In a soldering machine, a flux jet stands beside a hot solder pot and ahead of the electrics. A wall must keep flux spray away from both. It also supports a rib of the cabinet's top when someone leans on the deck.

Datum: x to the right from the pot jacket's right side, y forward from the front face of a frame tie, z up from the floor.
- The pot jacket spans y 8 to 146 and is 88 high.
- The flux jet's stand begins at x 5.
- A heat shield along the tie ends at x 2.
- The tie has M4 threads at x 51 and 86, z 10.
- The rib's underside is at z 146, over x 58 to 94.
- Two nuts for the deck's screws sit under the rib at x 68 and 84, y 5. Each is 7.9 across and 2 high.
- A rubber grommet round the jet has a lip under the deck, 40 across, centred on x 22, y 104. Its underside is at z 145.5.
- Flux is acidic and the pot's surroundings are warm.
- Yearly need: 200.

Two sides need closing, one toward the pot and one toward the electrics, so a single sheet with one bend does both. Stainless 304 stands the flux and the warmth without paint.

Only 5 mm lies between the jacket and the jet's stand. A 1 mm sheet at x 3 to 4 leaves 3 mm on the hot side and 1 mm on the other. That leg runs forward 144 mm from the tie and so covers all but the last 2 mm of the jacket's side. The other leg runs 93 mm along the tie, over both threads and under the full width of the rib.

The wall is 145 mm high and starts 1 mm above the floor. Its two holes are 5.5 mm for M4 screws, so its height can be adjusted to the rib. The bend also stiffens it as a prop.

The top edge has three notches. The nuts under the rib clear the wall's front face by only 0.05 mm, which is less than a bent sheet can hold, and a nut that lands on a straight edge keeps the rib 2 mm up. Two notches 12 mm wide and 3 mm deep, centred on x 68 and 84, free the nuts and leave 12 mm of edge under the rib. On the leg beside the pot, a straight edge runs 0.5 mm into the grommet's lip. A notch 1.5 mm deep from y 92 to 116 leaves 1 mm under the lip.

The model, in build123d:

```python
"""Flux partition. It walls the jet valve off from the pot and from the electrics, and props the rib of the cabinet's top.
The brief's datum lies at x 74, y 328, z 73.5 here, and y runs to the rear."""

from build123d import *

UP = (0, 0, 1)
BACK = (0, 1, 0)
CUT = Mode.SUBTRACT
CLEAR = {3: 3.4, 4: 4.5, 5: 5.5, 6: 6.6, 10: 11}
SHEET = 1.5
FLOOR_Z = 73.5
TOP_Z = 221
FRAME_T = 20
FRAME_BAR = 24
FRAME_TIES = (168, 340, 704)  # before the pot, behind it, under the Y drive
PARTITION_X, PARTITION_Y, PARTITION_T = (77, 170), 184, 1
SHIELD_Y = FRAME_TIES[1] - FRAME_BAR / 2
TIE_Z = FLOOR_Z + FRAME_T / 2
PARTITION_FIXINGS = [(125, TIE_Z), (160, TIE_Z)]
NUT_XS, NUT_NOTCH = (142, 158), (12, 3)  # the deck's nuts under the rib; width and depth of their notches
GROMMET_Y, LIP_NOTCH = 224, (24, 1.5)  # the same for the lip of the jet's grommet


def spot(point, out=UP):
    """The place at a point whose z axis looks out of the work."""
    return Plane(point, z_dir=out).location


def on_y(y, points):
    return [(x, y, z) for x, z in points]


def rod(d, z0, z1, mode=Mode.ADD):
    with Locations((0, 0, (z0 + z1) / 2)):
        Cylinder(d / 2, abs(z1 - z0), mode=mode)


def drilled(points, out, d, depth):
    with Locations(*[spot(p, out) for p in points]):
        rod(d, -depth, 0, CUT)


def folded(plane, corners, t, r):
    """The section of a bent sheet, which lies to the left of its corners, with r inside each bend."""
    line = [Vector(*c) for c in corners]
    ways = [(b - a).normalized() for a, b in zip(line, line[1:])]
    lefts = [Vector(-w.Y, w.X) for w in ways]
    other = [p + (a + b) * (t / (1 + a.dot(b))) for p, a, b in zip(line, lefts[:1] + lefts, lefts + lefts[-1:])]
    with BuildSketch(plane) as section:
        Polygon(*[(p.X, p.Y) for p in line + other[::-1]], align=None)
        for k in range(1, len(line) - 1):
            inner, outer = (other[k], line[k]) if ways[k - 1].cross(ways[k]).Z > 0 else (line[k], other[k])
            fillet(section.vertices().sort_by_distance(inner)[0], r)
            fillet(section.vertices().sort_by_distance(outer)[0], r + t)
    return section.sketch


with BuildPart() as partition:
    line = [(PARTITION_X[1], SHIELD_Y), (PARTITION_X[0], SHIELD_Y), (PARTITION_X[0], PARTITION_Y)]
    extrude(folded(Plane.XY.offset(FLOOR_Z + 1), line, PARTITION_T, PARTITION_T), TOP_Z - SHEET - FLOOR_Z - 1, dir=UP)
    drilled(on_y(SHIELD_Y, PARTITION_FIXINGS), BACK, CLEAR[5], PARTITION_T)
    # Notches in the top edge; each box stands half above it
    with Locations(*[(x, SHIELD_Y, TOP_Z - SHEET) for x in NUT_XS]):
        Box(NUT_NOTCH[0], 4 * PARTITION_T, 2 * NUT_NOTCH[1], mode=CUT)
    with Locations((PARTITION_X[0], GROMMET_Y, TOP_Z - SHEET)):
        Box(4 * PARTITION_T, LIP_NOTCH[0], 2 * LIP_NOTCH[1], mode=CUT)

result = partition.part
```
